This part carries the thumb's push, up to 34 N over 7 mm, from a pipette's ejector button down to a round collar that strips the tips, whatever the angle of the head. With heights from the collar's face at rest and distances from the handle's axis, the collar spans 11.1 to 13.2 mm; a hand nut turns within 11.7 mm up to a height of 13.5 mm; above it the shell's back wall is a hollow of 9.7 mm radius centred 6.5 mm out, so 16.2 mm out in the middle, and its radius grows by 0.9 mm per 100 mm of height; the shell's floor reaches out 10.7 mm up to a height of 15.5 mm, and the mechanism 13.5 mm above that; a frame slot 5.2 mm wide ends at 52.5 mm and holds a 4.6 mm return spring, centred 10.9 mm out, with its top at 49.5 mm; the frame's top is at 79.8 mm; and the button's tapered socket, 7.9 x 3.1 mm at its mouth, runs from 94.5 to 109.5 mm, centred 13.1 mm out, with a catch window toward the axis at 97.3 to 99.5 mm. It is steamed at 121 °C, and 4,000 are made a year.

The push has to pass through a gap of about 3 mm between mechanism and shell. A curved strip 1.8 mm thick and 9 mm wide fits there.

Stiffness decides the material. Taken as flat and free over 80 mm, the strip buckles at π² x 5,500 x 4.4 / 80² = 37 N in PP with 30% glass, little above the 34 N load. Plain PP, at about 1,500 MPa, would reach 10 N. The curve adds some stiffness, and a rib 1.2 mm wide runs along the shell and limits outward bowing.

The foot is an arc 16 mm wide with an inner radius of 12 mm. It clears the nut by 0.3 mm and overlaps the collar by 1.2 mm at any head angle.

A lug 4.8 mm wide takes the spring and stops against the slot's end at rest. The tang's lower face stands 7 mm above the frame's top and lands there at full travel. The tang tapers into the button's socket, where a barb catches in the window. Injection moulding forms all this in one piece.

The model, in CadQuery:

```python
"""Push bar. X runs up the handle's axis, with the collar's face at rest at X = 97.5; the bar lies on the -Z side."""

import math
import cadquery as cq

DRAFT = 0.6
SLOPE = math.tan(math.radians(DRAFT))
EJECT = 7
COLLAR_TOP = 97.5
FLOOR_X = 113
BORE_R, BORE_BACK = 9.7, -6.5
FRAME_TOP = 177.3
BAR_IN = 13.8
BAR_OUT = 15.6
RAIL_Y = 2.6
LUG_X = 147
TANG_X, TANG_TOP, TANG_W, TANG_Z, TANG_BARB_X, STEM_X = FRAME_TOP + EJECT, 207, 8, (-11.5, -14.7), 195, 192


def across(x):
    """The plane square to the pipette's axis at x; its own x and y are Y and Z."""
    return cq.Workplane("YZ", origin=(x, 0, 0))


def block(x, y, z):
    """A block between the pairs x and y that rises from z[0] to z[1] with draft."""
    lean = 2 * SLOPE * abs(z[1] - z[0])
    return (
        cq.Workplane("XY", origin=(sum(x) / 2, sum(y) / 2, z[0]))
        .rect(x[1] - x[0], y[1] - y[0])
        .workplane(offset=z[1] - z[0])
        .rect(x[1] - x[0] - lean, y[1] - y[0] - lean)
        .loft(ruled=True)
    )


def arc_strip(inner, outer, width, x0, x1):
    ring = across(x0).circle(outer).circle(inner).extrude(x1 - x0)
    return ring.intersect(across(x0).center(0, -10).rect(width, 20).extrude(x1 - x0))


tang = (
    across(TANG_X)
    .center(0, sum(TANG_Z) / 2)
    .rect(TANG_W, TANG_Z[0] - TANG_Z[1])
    .extrude(TANG_TOP - TANG_X, taper=DRAFT)
)

# barb for the button
barb = (
    cq.Workplane("XZ")
    .polyline([
        (TANG_BARB_X, TANG_Z[0] - 0.5),
        (TANG_BARB_X, TANG_Z[0] + 0.22),
        (TANG_BARB_X + 0.5, TANG_Z[0] + 0.22),
        (TANG_BARB_X + 2.5, TANG_Z[0] - 0.5),
    ])
    .close()
    .extrude(1.5, both=True)
)

bar = (
    arc_strip(12, 14.2, 16, COLLAR_TOP, FLOOR_X - 0.5)
    .union(arc_strip(BAR_IN, BAR_OUT, 9, COLLAR_TOP + 7, STEM_X - 2))
    .union(block((LUG_X, LUG_X + 3), (0.2 - RAIL_Y, RAIL_Y - 0.2), (-BAR_OUT + 1, -8.5)))
    .union(block((LUG_X - 20, TANG_X), (-0.6, 0.6), (-BAR_OUT + 0.5, BORE_BACK - BORE_R - 0.05)))  # runs on the shell
    .union(tang)
    .union(barb)
)

result = bar
```
